- One of two identical jaws that pinch 0.6 to 2 mm sheet in an air gripper. The second is turned over on the same pin, and their tips must meet. 3,000 a year.
- Datum: pivot axis (z) and the middle plane between the jaws (z = 0).
- Pivot pin 7.97 mm; yoke wall at z = 11.
- Drive: a 9 mm roller, z = 4.1 to 11.1, moves straight from 28 to 14 mm behind the pivot. It must turn the jaw 14° by 12.2 mm of travel, when the bare tips meet.
- The roller's carrier fills z = -4 to 4 between the jaws.
- Push: 140 N per jaw. Needed: 200 N on the sheet, 38 mm ahead of the pivot, still held when the push stops. Friction 0.1; roller and guide together resist with 1.2 times that.
- Worst load at the tip: 640 N.
- Takes an M8 screw-in tip. Oily, greased.
- Our grinders do only flats and full rounds.

The roller works to one side of the middle plane while the tips must meet on it. So the root lies at z = 4.5 to 9.1, clear of the carrier, and a web ties it to a head centred on z = 0. That shape suits investment casting, and one casting serves both sides.

The cam slot is 9.3 mm wide. A 64° ramp swings the jaw, then a lock at 4.7° squeezes: tan 4.7° = 0.082, below the 0.12 that friction holds. The lock is three ground flats, because one would flatten out toward the ramp and cover too little sheet.

The roller presses with 140 / (0.082 + 0.12) = 693 N, or about 275 N at the tip. A rib widens the flank to 6 mm, where this force gives a contact pressure of 970 MPa. Hence case-hardened 16MnCr5, ground at eye, lock and hook.

The hook's land is bevelled 14° to lie flat on the sheet. The head is 8 mm thick and tapped right through for the M8 tip.

The part in CadQuery (millimetres):

```python
"""Jaw."""

from math import atan2, cos, degrees, hypot, radians, sin, sqrt, tan
import cadquery as cq

YOKE_GAP = 22
PIVOT_D = 8
LEAD_IN = 0.3
M8 = 8
M8_MOUTH = 9.4
STROKE = 14
CAM_ARM = 28
CAM_RAMP, CAM_LOCK, CAM_R, CAM_OVERRUN = 64, 4.7, 5.15, 0.7  # the ramp's angle to the stroke when open, the lock's when shut
LOCK_FLAT, LOCK_BREAKS = 2, (0.8, 0.6)  # the lock is three flats, so that it keeps its angle to the stroke: their length and turns, back from shut
TAKE_UP = 1.8  # the stroke that is left when the bare hooks meet; play, spring and wear use it
ROLLER_D = 9
SLOT_W = 9.3
END_PLAY = 0.1
SHUT = STROKE - TAKE_UP
JAW_SWING = 14
JAW_L, JAW_OUT, JAW_IN, HEAD_L, HEAD_W, HEAD_R = 38.1, 22, 14, 22.6, 14.6, 6
HOOK_T, HOOK_R = 2.2, 1.5
HOOK_Y = JAW_L * tan(radians(JAW_SWING))  # the land points at the pivot, so that it lies flat on the sheet
ROOT_Z, ROOT_TOP, BACK_R, TAIL_R = 4.5, 9.1, 65, 8.5
STEP_AT, STEP_ANGLE, STEP_R = 14.7, 55, 1.2
THROAT_X, THROAT_Y, THROAT_ANGLE, THROAT_R = 14.5, 9.7, 36, 1
WEB_X, WEB_Z, WEB_R, WEB_BLEND = 8, 1, 2.5, 2
EYE_R, BOSS_D, HUB_D, JAW_ROOT_R = 8, 13, 13, 0.5
RIB_W, RIB_TOP = 7, 10.5  # widens the cam's closing flank
TAIL_ANGLE, CHEEK, CHEEK_R = 37, 11, 15  # the strap follows the cam slot
PAD_X, PAD_L, PAD_W, PAD_H, PAD_R = 18.5, 15.5, 3.3, 0.6, 0.8  # what is left of the casting's gate
JAW_EDGE, HOOK_EDGE, JAW_SKIM = 0.8, 0.9, 0.45  # cast edge radii; stock on the back and the hook
BOSS_Z, HUB_Z = 0.05, YOKE_GAP / 2 - END_PLAY
TIP_X, LOCK_ANGLE = JAW_L - HEAD_L / 2, CAM_LOCK - JAW_SWING
FLAT_ANGLES = LOCK_ANGLE + sum(LOCK_BREAKS), LOCK_ANGLE + LOCK_BREAKS[0], LOCK_ANGLE
HOOK_LAND = [(x, JAW_SKIM - x * HOOK_Y / JAW_L) for x in (JAW_L - HOOK_T, JAW_L)]  # as cast


def polar(length, angle, start=(0, 0)):
    return start[0] + length * cos(radians(angle)), start[1] + length * sin(radians(angle))


def rounded(face, radius, *corners):
    """The face with a fillet at the vertex that lies nearest to each corner."""
    vertices = [min(face.Vertices(), key=lambda v: hypot(v.X - x, v.Y - y)) for x, y in corners]
    return face.fillet2D(radius, vertices)


def prism(face, z, height):
    """A face in the XY plane, raised to z and extruded upward."""
    return cq.Workplane(obj=cq.Solid.extrudeLinear(face.moved(cq.Location((0, 0, z))), cq.Vector(0, 0, height)))


def rims(piece, *places):
    """The round edges of a piece, each by its radius and height."""
    circles = piece.edges("%CIRCLE").vals()
    return [min(circles, key=lambda edge: hypot(edge.radius() - r, edge.Center().z - z)) for r, z in places]


def cam_track():
    """Start, knee, breaks and end of the roller's path in the jaw: a steep ramp that swings it, then the shallow flats of the lock."""
    start, roller = (-CAM_ARM, 0), polar(CAM_ARM - SHUT, 180 - JAW_SWING)
    shut = polar((SLOT_W - ROLLER_D) / 2, LOCK_ANGLE + 90, roller)  # the roller bears on the closing flank
    second = polar(-LOCK_FLAT, LOCK_ANGLE, shut)
    first, entry = polar(-LOCK_FLAT, FLAT_ANGLES[1], second), FLAT_ANGLES[0]
    ramp = ((first[1] - start[1]) * cos(radians(entry)) - (first[0] - start[0]) * sin(radians(entry))) / sin(radians(CAM_RAMP - entry))
    return polar(-CAM_OVERRUN, CAM_RAMP, start), polar(ramp, CAM_RAMP, start), first, second, polar(TAKE_UP + CAM_OVERRUN, LOCK_ANGLE, shut)


def lock_flats(inward):
    """The two ends of each flat of the lock, from the knee on, so far from the track toward the closing flank."""
    _, knee, *ends = cam_track()
    start = polar(CAM_R * tan(radians(CAM_RAMP - FLAT_ANGLES[0]) / 2), FLAT_ANGLES[0], knee)
    return [[polar(inward, angle - 90, point) for point in flat] for angle, *flat in zip(FLAT_ANGLES, [start, *ends], ends)]


def cam_slot(width):
    start, _, *lock = cam_track()
    lock_start = lock_flats(0)[0][0]
    ramp_end = polar(CAM_R, CAM_RAMP + 90, lock_flats(CAM_R)[0][0])
    return (
        cq.Workplane()
        .moveTo(*start)
        .lineTo(*ramp_end)
        .radiusArc(lock_start, CAM_R)
        .polyline(lock, includeCurrent=True)
        .offset2D(width / 2)
    )


def jaw_outline():
    """The jaw in plan, as cast."""
    out, tail = JAW_OUT + JAW_SKIM, (-CAM_ARM, 0)
    back = (-CAM_ARM + sqrt((BACK_R - TAIL_R) ** 2 - (BACK_R - out) ** 2), BACK_R - out)  # centre of the long back arc
    tail_start = polar(TAIL_R, degrees(atan2(-back[1], tail[0] - back[0])), tail)
    tail_end = polar(TAIL_R, 90 + TAIL_ANGLE, tail)
    knee = polar(CHEEK, TAIL_ANGLE, tail_end)
    eye_start = polar(EYE_R, degrees(atan2(knee[1], knee[0])) - degrees(atan2(sqrt(hypot(*knee) ** 2 - EYE_R**2), EYE_R)))
    notch = polar((THROAT_X - EYE_R) / cos(radians(THROAT_ANGLE)), 180 - THROAT_ANGLE, (THROAT_X, -THROAT_Y))
    wire = (
        cq.Workplane()
        .polyline([(EYE_R, 0), notch, (THROAT_X, -THROAT_Y), (THROAT_X, -JAW_IN), (JAW_L - HOOK_T, -JAW_IN),
                   *HOOK_LAND, (JAW_L, -out), (back[0], -out)])
        .radiusArc(tail_start, BACK_R)
        .radiusArc(tail_end, TAIL_R)
        .polyline([knee, eye_start], includeCurrent=True)
        .radiusArc((EYE_R, 0), EYE_R)
        .close()
        .val()
    )
    plan = cq.Face.makeFromWires(wire)
    plan = rounded(plan, CHEEK_R, knee)
    plan = rounded(plan, HEAD_R, (JAW_L, -out))
    plan = rounded(plan, HOOK_R, notch, (JAW_L - HOOK_T, -JAW_IN))
    plan = rounded(plan, THROAT_R, (THROAT_X, -THROAT_Y), (THROAT_X, -JAW_IN))
    return rounded(plan, HOOK_EDGE, *HOOK_LAND)


def head_outline():
    """The head in plan, as cast."""
    head_x, out = JAW_L - HEAD_L, JAW_OUT + JAW_SKIM
    wire = (
        cq.Workplane()
        .polyline([(head_x, -JAW_IN), (JAW_L - HOOK_T, -JAW_IN), *HOOK_LAND, (JAW_L, -out), (head_x, -out)])
        .close()
        .val()
    )
    plan = cq.Face.makeFromWires(wire)
    plan = rounded(plan, HEAD_R, (JAW_L, -out), (head_x, -out))
    plan = rounded(plan, HOOK_R, (JAW_L - HOOK_T, -JAW_IN))
    plan = rounded(plan, THROAT_R, (head_x, -JAW_IN))
    return rounded(plan, HOOK_EDGE, *HOOK_LAND)


def jaw_casting(stock=0):
    """The jaw before it is machined; its two thrust faces get as much stock as is given, here none."""
    far, head_x, out = 2 * JAW_L, JAW_L - HEAD_L, JAW_OUT + JAW_SKIM
    step_end = STEP_AT + (ROOT_TOP - HEAD_W / 2) / tan(radians(STEP_ANGLE))
    outline = jaw_outline()

    head = prism(head_outline(), -HEAD_W / 2, HEAD_W / 2 + ROOT_Z + 2 * JAW_EDGE)
    head = head.faces("<Z").edges().fillet(JAW_EDGE)

    heel = (WEB_X, 2 * WEB_R - out)
    leaves = degrees(atan2(heel[1], heel[0]) - atan2(sqrt(hypot(*heel) ** 2 - EYE_R**2), EYE_R))
    web_wire = (
        cq.Workplane()
        .polyline([polar(EYE_R, leaves), heel, (WEB_X, -out), (JAW_L, -out), (JAW_L, EYE_R), (0, EYE_R)])
        .threePointArc((-EYE_R, 0), polar(EYE_R, leaves))
        .close()
        .val()
    )
    web_room = rounded(cq.Face.makeFromWires(web_wire), WEB_R, (WEB_X, -out), heel)

    # the root's underside, inside its rounded edge
    land = cq.Face.makeFromWires(outline.outerWire().offset2D(-JAW_EDGE)[0])

    # between the root and the web
    cove = (
        prism(web_room, 0, ROOT_Z)
        .union(cq.Workplane(origin=(0, 0, ROOT_Z)).box(4 * far, 4 * far, JAW_EDGE, centered=(True, True, False)))
        .edges()
        .filter(lambda e: abs(e.Center().z - ROOT_Z) < 0.01 and e.Length() < far)
        .fillet(JAW_EDGE)
        .intersect(prism(land, ROOT_Z - 2 * JAW_EDGE, 4 * JAW_EDGE))
    )

    # ties the head to the pivot
    web = (
        prism(web_room, WEB_Z, ROOT_Z - WEB_Z + 2 * JAW_EDGE)
        .intersect(prism(outline, 0, ROOT_TOP))
        .faces("<Z")
        .edges()
        .fillet(JAW_EDGE)
    )

    # between the web and the rounded heel of the head
    blend = (
        cq.Workplane(origin=(head_x, -out, -HEAD_W / 2))
        .box(far, far, HEAD_W, centered=False)
        .edges("|Z")
        .fillet(HEAD_R)
        .union(cq.Workplane(origin=(0, 0, WEB_Z)).box(4 * far, 4 * far, WEB_BLEND, centered=(True, True, False)))
        .edges()
        .filter(lambda e: abs(e.Center().z - WEB_Z) < 0.01 and e.Length() < far)
        .fillet(WEB_BLEND)
        .intersect(
            cq.Workplane(origin=(head_x, -(JAW_OUT + JAW_IN + JAW_SKIM) / 2, 0))
            .box(2 * HEAD_R - JAW_EDGE, JAW_OUT - JAW_IN - JAW_SKIM / 2, 2 * WEB_BLEND)
        )
    )

    # from the knee of the cam to the hub
    x, y = lock_flats(CAM_R)[0][0]
    rib = (
        cq.Workplane(origin=(x / 2, y / 2, ROOT_TOP))
        .slot2D(hypot(x, y) + RIB_W, RIB_W, degrees(atan2(y, x)))
        .extrude(RIB_TOP - ROOT_TOP)
    )

    # the root, which stands higher than the head
    step = (
        cq.Workplane("XZ", origin=(0, far, 0))
        .polyline([(0, far), (0, ROOT_TOP), (STEP_AT, ROOT_TOP), (step_end, HEAD_W / 2), (far, HEAD_W / 2), (far, far)])
        .close()
        .extrude(2 * far)
        .edges(
            cq.selectors.NearestToPointSelector((STEP_AT, 0, ROOT_TOP))
            + cq.selectors.NearestToPointSelector((step_end, 0, HEAD_W / 2))
        )
        .fillet(STEP_R)
    )
    root = prism(outline, ROOT_Z, ROOT_TOP - ROOT_Z).cut(step)
    sides = root.faces().filter(lambda face: abs(face.normalAt().z) < 0.01).vals()
    root = (
        root.edges()
        .filter(lambda e: sum(any(e.isSame(other) for other in face.Edges()) for face in sides) == 1)
        .fillet(JAW_EDGE)
    )
    jaw = root.union(cq.Workplane().add(web).add(head).add(blend).add(cove).add(rib))

    # thrust faces: the boss rubs on the other jaw, the hub on the yoke wall
    boss = cq.Workplane(origin=(0, 0, BOSS_Z - stock)).circle(BOSS_D / 2).extrude(ROOT_Z)
    hub = cq.Workplane(origin=(0, 0, BOSS_Z - stock)).circle(HUB_D / 2).extrude(HUB_Z - BOSS_Z + 2 * stock)
    jaw = jaw.union(boss.union(hub).faces("<Z or >Z").edges().chamfer(LEAD_IN + stock))
    top = jaw.faces("|Z").filter(lambda face: abs(face.Center().z - ROOT_TOP) < 0.01).val()
    foot = top.innerWires()[0]
    jaw = jaw.newObject([*foot.Edges(), *rims(jaw, (BOSS_D / 2, WEB_Z))]).fillet(JAW_ROOT_R)

    gate = (
        cq.Workplane(origin=(PAD_X, -JAW_IN - PAD_W, 0))
        .box(PAD_L, PAD_W, HEAD_W / 2 + PAD_H, centered=False)
        .edges("|Z and <Y")
        .fillet(PAD_R)
    )
    return jaw.union(gate)


# flat back, and the land of the hook
jaw = (
    jaw_casting()
    .cut(cq.Workplane(origin=(0, -1.5 * JAW_OUT, 0)).box(3 * JAW_L, JAW_OUT, 2 * JAW_OUT))
    .cut(
        cq.Workplane()
        .box(2 * HEAD_R, HOOK_T, 2 * HEAD_W, centered=(True, False, True))
        .rotate((0, 0, 0), (0, 0, 1), -JAW_SWING)
        .translate((JAW_L, -HOOK_Y, 0))
    )
)
# pivot hole and cam slot
jaw = jaw.copyWorkplane(cq.Workplane(origin=(0, 0, HUB_Z))).hole(PIVOT_D)
jaw = jaw.newObject(rims(jaw, (PIVOT_D / 2, HUB_Z), (PIVOT_D / 2, BOSS_Z))).chamfer(LEAD_IN)
jaw = jaw.cut(cam_slot(SLOT_W).extrude(HUB_Z))
# M8 for a screw-in tip
jaw = (
    jaw.copyWorkplane(cq.Workplane("XZ", origin=(TIP_X, -JAW_OUT, 0)))
    .cskHole(M8, M8_MOUTH, 90, JAW_OUT - HOOK_Y)
)

result = jaw
```
